- Yearly need: 5,000. It covers a hand-held controller and lets a finger work the front switch.
- Datum: middle of the controller's underside, x to the rear, z up.
- Lower shell: rim at z = 7.2, 48.2 x 24.6, R3 corners, walls 1.2. Undercuts at x = -9.4 and 6.2, 3.1 wide, hold at |y| = 11, z = 2.65; the faces above them, which the barbs pass, stand at |y| = 10.64.
- Board: z = 8.1 to 8.9, 43.2 long plus a 1 mm tab at the rear, 18.2 wide (20.6 ahead of x = -11.6). Plugs push it along x with 20 N.
- Screen: 28 x 13.5 x 1.5, centre x = -7, top at z = 13, on foam. Its rear 2.5 mm is a ledge, 0.4 lower. Lit area 21.7 x 10.8, centre x = -8.2.
- Front switch: plunger top at (10.6, 0, 11.4), stroke 0.2, 1.6 N.
- Side keys: 4.5 x 6, centres z = 8.1, at x = 14.5 (-y) and -4 (+y).
- Rear: USB-C socket, 8.94 x 3.16, on the board; Grove socket, 10.4 wide, below it.
- Front: lamps at y = 2.2, microphone at y = -2.
- Thumb: 30 N at (6.8, 0).

A cover that carries a thumb and also contains a bending key needs a tough plastic, so it is moulded in polycarbonate. The roof is 1 mm thick and the walls 1.2 mm.

The window leaves 0.25 mm round the lit area. Behind it, a tab cut free on three sides is the front key. Its pip stops 0.1 mm above the switch. Bending it 0.3 mm over 7.4 mm takes about 6 N besides the switch's 1.6 N, so the key is firm.

The strip between window and key is 5.6 mm wide. As a lone clamped beam it would see 30 × 22.2 / 8 = 83 N mm, or 89 MPa, which is too much. A low cross rib and the two screen rails stiffen it, and the roof beside it shares the load; this needs a test.

Four hooks, 0.9 mm thick, flex 0.36 mm over 4.6 mm: 1.5 × 0.9 × 0.36 / 4.6² = 2.3% strain. Stepped ribs hold the board down, and end lugs stop it lengthwise: 10 N on each gives about 11 MPa.

The model, in FreeCAD:

```python
"""Top shell."""

import math
import FreeCAD as App
import Part
from FreeCAD import Vector

SIDES = (-1, 1)
CORNERS = [(-1, -1), (-1, 1), (1, -1), (1, 1)]  # front left, front right, rear left, rear right; the nose points to -x
DRAFT = 1
SHUT_OFF = 3  # the lean of an opening's sides where the mould's halves shut on each other
STICK_L, STICK_W, STICK_H, STICK_R = 48.2, 24.6, 14, 3
SEAM = 7.2
WALL = 1.2
SKIN = 1
INSIDE_R = 0.4
VIEW_X, VIEW_L, VIEW_W, VIEW_R = -8.2, 22.2, 11.3, 0.7  # 0.25 all round the lit area of 21.7 x 10.8
TAB_FROM, TAB_TO, TAB_W, TAB_R, TAB_SLOT = 8.8, 18, 14.5, 1.6, 0.6
TAB_GAP = 0.1  # between its pip and the switch; the screen's foam lifts the top shell by 0.05 more
KEY_W, KEY_H, KEY_R, KEY_Z, KEY_PLAY = 4.5, 6, 0.4, 8.1, 0.2
KEY_NOTCH = KEY_W + 0.6  # at the seam; it narrows toward both ends of the key
KEYS = [(14.5, -1), (-4, 1)]  # x and side
HOOK_X = (-9.4, 6.2)
HOOK_W = 3
HOOK_T = 0.9
HOOK_TIP = 1.6
HOOK_CATCH = 2.6
BARB = 0.4
CATCH_SLOPE = math.tan(math.radians(40))  # a hook lets go at about 13 N, so that the shells can be pried apart
HOOK_Y = STICK_W / 2 - WALL - 0.5  # the back of a hook's arm
RIB_X, RIB_T, RIB_PLAY, RIB_LAP = (-19.5, 0.4, 9.2, 19.4), 1.2, 0.15, 0.8  # beside and over the board's edges
LUG_Y, LUG_W = 8.2, 1.2
LAMP_Y, LAMP_W, LAMP_TOP, SOUND_Y, SOUND_W = 2.2, 3.6, 10.4, -2, 1.2
MAIN_Z, MAIN_T = 8.1, 0.8
MAIN_TOP = MAIN_Z + MAIN_T
MAIN_W = 18.2
MAIN_HEAD_W = 20.6
MAIN_HEAD_X = -11.6
USB_W = 8.94
USB_H = 3.16
GROVE_W = 10.4
SCREEN_X = -7
SCREEN_L = 28
SCREEN_W = 13.5
GUIDE_Y, GUIDE_T, GUIDE_H, GUIDE_PLAY = 4.6, 1.1, 2, 0.1  # two rails and four stops centre the screen under its window, and the rails stiffen the shell beside it
BRIDGE_W, BRIDGE_H = 2.4, 0.3
TACT_X = 10.6
TACT_H = 2.5

ORIGIN, X_AXIS, Z_AXIS = Vector(0, 0, 0), Vector(1, 0, 0), Vector(0, 0, 1)


def prism(points, way):
    """The polygon through the points, extruded along the vector way."""
    return Part.Face(Part.makePolygon(points + points[:1])).extrude(way)


def drafted_block(length, width, height, taper, top):
    """A block that hangs down from the middle of its upper face and narrows toward its lower end."""
    x, y, inset = length / 2, width / 2, height * math.tan(math.radians(taper))
    block = Part.makeWedge(-x, 0, -y, -y + inset, -x + inset, x, height, y, y - inset, x - inset)
    return block.rotated(ORIGIN, X_AXIS, -90).translated(top)


def notch(plane, middle, width, rim, end, depth, r=0, draft=DRAFT):
    """A drafted notch in a shell's wall, from its rim to the height end, and to that depth on both sides of the plane."""
    half = width / 2
    narrow = half - abs(end - rim) * math.tan(math.radians(draft))
    outline = [(middle - half, rim), (middle + half, rim), (middle + narrow, end), (middle - narrow, end)]
    solid = prism([Vector(x, y, -depth) for x, y in outline], Vector(0, 0, 2 * depth))
    if r:
        solid = solid.makeFillet(r, [e for e in solid.Edges
                                     if abs(e.CenterOfMass.z) < 0.01 and abs(e.CenterOfMass.y - end) < 0.01])
    return solid.transformed(plane.toMatrix())


def side_wall(side):
    """The plane through the middle of a long wall, with x along the controller and y up."""
    return App.Placement(Vector(0, side * (STICK_W - WALL) / 2, 0), App.Rotation(X_AXIS, 90))


def end_wall(end):
    return App.Placement(Vector(end * (STICK_L - WALL) / 2, 0, 0), App.Rotation(Vector(1, 1, 1), 120))


def rim_notch(plane, middle, width, end, r=0):
    """An opening in a shell's rim, of that width at the seam."""
    return notch(plane, middle, width, SEAM, end, WALL, r, SHUT_OFF)


def top_notches():
    """For the side keys, the USB and Grove sockets, the lamps and the microphone."""
    return [*[rim_notch(side_wall(side), x, KEY_NOTCH, KEY_Z + KEY_H / 2 + KEY_PLAY, KEY_R) for x, side in KEYS],
            rim_notch(end_wall(1), 0, USB_W + 0.7, MAIN_TOP + USB_H + 0.2, 1.4),
            rim_notch(end_wall(1), 0, GROVE_W + 0.4, MAIN_Z + 0.1),
            rim_notch(end_wall(-1), LAMP_Y, LAMP_W, LAMP_TOP, 0.5),
            rim_notch(end_wall(-1), SOUND_Y, SOUND_W, MAIN_Z)]


def top_form(inset, top, r):
    """The drafted form from the seam to the height top, with rounded upper edges."""
    x, y, corner = STICK_L / 2 - STICK_R, STICK_W / 2 - STICK_R, STICK_R - inset
    narrow = corner - (top - SEAM) * math.tan(math.radians(DRAFT))
    along = prism([Vector(-x, -y - corner, SEAM), Vector(-x, y + corner, SEAM),
                   Vector(-x, y + narrow, top), Vector(-x, -y - narrow, top)], Vector(2 * x, 0, 0))
    across = prism([Vector(-x - corner, -y, SEAM), Vector(x + corner, -y, SEAM),
                    Vector(x + narrow, -y, top), Vector(-x - narrow, -y, top)], Vector(0, 2 * y, 0))
    quarter = Part.makeCone(corner, narrow, top - SEAM, ORIGIN, Z_AXIS, 90)
    corners = [quarter.rotated(ORIGIN, Z_AXIS, turn).translated(Vector(sx * x, sy * y, SEAM))
               for sx, sy, turn in [(1, 1, 0), (-1, 1, 90), (-1, -1, 180), (1, -1, 270)]]
    form = along.multiFuse([across] + corners).removeSplitter()
    return form.makeFillet(r, [e for e in form.Edges if e.CenterOfMass.z > top - 0.01])


def screen_guide(length):
    """A rib under the ceiling, with a lead-in; the screen's edge lies on x = 0."""
    guide = drafted_block(GUIDE_T, length, GUIDE_H, DRAFT, Vector(GUIDE_PLAY + GUIDE_T / 2, 0, 0))
    low = [e for e in guide.Edges if e.CenterOfMass.z < -GUIDE_H + 0.01]
    return guide.makeChamfer(0.6, [min(low, key=lambda e: e.CenterOfMass.x)])


def tab_line(out):
    """One edge of the slot round the tab, at the distance out from the slot's middle."""
    x, y, r = TAB_FROM + TAB_R, TAB_W / 2 - TAB_R, TAB_R + out
    d = r * math.sqrt(0.5)
    a, b, c = Vector(TAB_TO, -y - r, ceiling), Vector(x, -y - r, ceiling), Vector(x - r, -y, ceiling)
    e, f, g = Vector(x - r, y, ceiling), Vector(x, y + r, ceiling), Vector(TAB_TO, y + r, ceiling)
    return [Part.LineSegment(a, b).toShape(),
            Part.Arc(b, Vector(x - d, -y - d, ceiling), c).toShape(),
            Part.LineSegment(c, e).toShape(),
            Part.Arc(e, Vector(x - d, y + d, ceiling), f).toShape(),
            Part.LineSegment(f, g).toShape()]


def tab_end(side):
    """The round end of the slot on that side of the tab."""
    return Part.Arc(Vector(TAB_TO, side * (TAB_W + TAB_SLOT) / 2, ceiling),
                    Vector(TAB_TO + TAB_SLOT / 2, side * TAB_W / 2, ceiling),
                    Vector(TAB_TO, side * (TAB_W - TAB_SLOT) / 2, ceiling)).toShape()


def wall_rib(outline, side, x, width, end):
    """A rib on the inside of a long wall, with its outline in y and z; it narrows from the ceiling to the height end."""
    rib = prism([Vector(x - width, side * y, z) for y, z in outline], Vector(2 * width, 0, 0))
    return rib.common(notch(side_wall(side), x, width, ceiling, end, HOOK_W + 1))


ceiling, inner = STICK_H - SKIN, STICK_W / 2 - WALL
shell = top_form(0, STICK_H, 1).cut(top_form(WALL, ceiling, INSIDE_R))

# window for the screen
window = Part.makeBox(VIEW_L, VIEW_W, SKIN, Vector(VIEW_X - VIEW_L / 2, -VIEW_W / 2, ceiling))
window = window.makeFillet(0.3, [e for e in window.Edges if abs(e.CenterOfMass.z - ceiling - SKIN / 2) < 0.01])
shell = shell.cut(window)
shell = shell.makeFillet(VIEW_R, [e for e in shell.Edges
                                  if e.CenterOfMass.z > STICK_H - 0.01
                                  and abs(e.CenterOfMass.x - VIEW_X) < VIEW_L / 2 + 0.01
                                  and abs(e.CenterOfMass.y) < VIEW_W / 2 + 0.01])

# a low rib over the screen's ledge stiffens the bridge that a thumb presses
parts = [drafted_block(BRIDGE_W, STICK_W - 2 * WALL, BRIDGE_H, 20,
                       Vector(SCREEN_X + SCREEN_L / 2 - BRIDGE_W / 2, 0, ceiling))]
rail, stop = screen_guide(SCREEN_L), screen_guide(GUIDE_T)
for side in SIDES:
    parts.append(rail.rotated(ORIGIN, Z_AXIS, 90 * side).translated(Vector(SCREEN_X, side * SCREEN_W / 2, ceiling)))
for sx, sy in CORNERS:
    parts.append(stop.rotated(ORIGIN, Z_AXIS, 90 - 90 * sx).translated(
        Vector(SCREEN_X + sx * SCREEN_L / 2, sy * GUIDE_Y, ceiling)))

# the front key is a tab, freed on three sides
slot = tab_line(TAB_SLOT / 2) + [tab_end(1)] + tab_line(-TAB_SLOT / 2)[::-1] + [tab_end(-1)]
shell = shell.cut(Part.Face(Part.Wire(slot)).extrude(Vector(0, 0, SKIN)))
pip = ceiling - MAIN_TOP - TACT_H - TAB_GAP
parts.append(Part.makeCone(0.7, 0.8, pip, Vector(TACT_X, 0, ceiling - pip)))

for opening in top_notches():
    shell = shell.cut(opening)

for side in SIDES:
    back, front = HOOK_Y, HOOK_Y - HOOK_T
    hook = [(front - 0.2, ceiling), (inner + 0.2, ceiling), (inner + 0.2, SEAM), (back, SEAM), (back, HOOK_CATCH + BARB * CATCH_SLOPE), (back + BARB, HOOK_CATCH),
            (back + BARB, HOOK_CATCH - 0.25), (back, HOOK_TIP), (front, HOOK_TIP)]
    for x in HOOK_X:
        parts.append(wall_rib(hook, side, x, HOOK_W + 0.2, HOOK_TIP))
    for end in SIDES:  # lugs that line the shells up and stop the board against the push and pull of plugs
        parts.append(drafted_block(1.2, LUG_W, ceiling - SEAM, 0.6,
                                   Vector(end * (STICK_L / 2 - WALL - 0.5), side * LUG_Y, ceiling)))
        parts.append(drafted_block(0.9, LUG_W - 0.2, 1, 5,
                                   Vector(end * (STICK_L / 2 - WALL - 0.55), side * LUG_Y, SEAM)))
    for x in RIB_X:  # stepped ribs centre the board, keep it down and take the push of the side keys
        edge, over = (MAIN_HEAD_W if x < MAIN_HEAD_X else MAIN_W) / 2 + RIB_PLAY, MAIN_TOP + RIB_PLAY
        outline = [(edge - RIB_LAP - 0.1, ceiling), (inner + 0.2, ceiling), (inner + 0.2, SEAM), (edge + 0.4, SEAM), (edge, MAIN_Z), (edge, over), (edge - RIB_LAP, over)]
        parts.append(wall_rib(outline, side, x, RIB_T, SEAM))

result = shell.multiFuse(parts).removeSplitter()
Part.show(result)
```
